- Holds a robot's cable bundle still in the base, so that the movement of the turning joint above never reaches the plugs.
- Datum: a flat seat that faces down, and the line through its two M5 threads, 36 mm apart.
- The seat is 72 mm wide. It reaches 24 mm outward from the screw line and at least 18 mm inward, to a round edge; beyond that the base is open upward.
- The floor under the base lies 11 mm below the seat. Screw heads must stay above it.
- A bought cable clamp sits on an upright face 82 mm inward from the screw line, its centre 62 mm above the seat. Its two M5 screws are 46 mm apart, level, one on each side of the 17 mm bundle.
- The bundle arrives with its plugs on.
- Pull: 30 N in any direction. Indoors, some damp. 1,500 a year.

Seat and clamp face stand at right angles, so one bent angle joins them: 3 mm S235, 64 mm wide, laser cut, bent once with a 4 mm inner radius and zinc plated against damp. Under the seat, 3 mm of sheet and a 5 mm screw head use 8 of the 11 mm.

The plugs cannot be threaded through a closed hole. The upright leg therefore has a 26 mm slot that is open at its top end, and the bundle is laid in from above.

An M5 thread cut in 3 mm sheet would have fewer than four turns, so the clamp's two holes are 6.4 mm, for pressed-in clinch nuts.

The worst 30 N pull has a lever of 103 mm (82 along, 62 up) and bends the foot at its screw holes, where 53 mm of width is left: 3,090 Nmm / 80 mm³ = 39 MPa. That is small for this steel.

The part in CadQuery (millimetres):

```python
"""Cable tray, the way up that it is fitted. The foot's top, z = 3, lies against the seat; the screw line is at x = -78, and +x points inward."""

import cadquery as cq

CLEAR = {3: 3.4, 4: 4.5, 5: 5.5, 6: 6.6, 8: 9, 10: 11, 12: 13.5, 16: 17.5, 20: 22}


def grid(xs, ys):
    return [(x, y) for x in xs for y in ys]


TRAY_X = -100
TRAY_Y = 8
TRAY_SCREWS = grid((-182,), (-TRAY_Y - 18, -TRAY_Y + 18))
TRAY_T, TRAY_EYE, TRAY_CLAMP_SCREWS, CLINCH_HOLE = 3, 58, grid((0,), (-23, 23)), 6.4
TRAY_BEND = TRAY_X - TRAY_T - 1

width, foot, leg = 64, 92, 72
foot_holes = [(x - TRAY_BEND, y + TRAY_Y) for x, y in TRAY_SCREWS]
leg_holes = [(TRAY_EYE, y) for _, y in TRAY_CLAMP_SCREWS]
slot = (TRAY_EYE, 26)  # the middle and width of an eye that is open to the leg's end

w = width / 2
bend_radius = TRAY_T + 1
outer = bend_radius + TRAY_T
top = outer + leg

# The inner face of the leg, x along it from the end of the bend.
leg_plane = cq.Plane(origin=(bend_radius, 0, outer), xDir=(0, 0, 1), normal=(-1, 0, 0))

part = (
    cq.Workplane("XZ")
    .moveTo(-foot, 0)
    .lineTo(0, 0)
    .tangentArcPoint((outer, outer), relative=False)
    .lineTo(outer, top)
    .lineTo(bend_radius, top)
    .lineTo(bend_radius, outer)
    .tangentArcPoint((0, TRAY_T), relative=False)
    .lineTo(-foot, TRAY_T)
    .close()
    .extrude(w, both=True)
    .edges("|Z and <X").fillet(4)
    .edges("|X and >Z").fillet(4)
)

# The eye, open to the leg's end
r = slot[1] / 2
eye = (
    cq.Workplane(leg_plane)
    .center(slot[0] - r, 0)
    .rect(leg - slot[0] + r, slot[1], centered=(False, True))
    .extrude(-TRAY_T)
    .edges("|X and <Z").fillet(r - 0.5)
)
part = (
    part.cut(eye)
    .edges("|X")
    .edges(cq.selectors.BoxSelector((0, -r - 1, top - 1), (outer + 1, r + 1, top + 1)))
    .fillet(2)
)

part = part.cut(cq.Workplane("XY").pushPoints(foot_holes).circle(CLEAR[5] / 2).extrude(TRAY_T))
part = part.cut(cq.Workplane(leg_plane).pushPoints(leg_holes).circle(CLINCH_HOLE / 2).extrude(-TRAY_T))

result = part
```
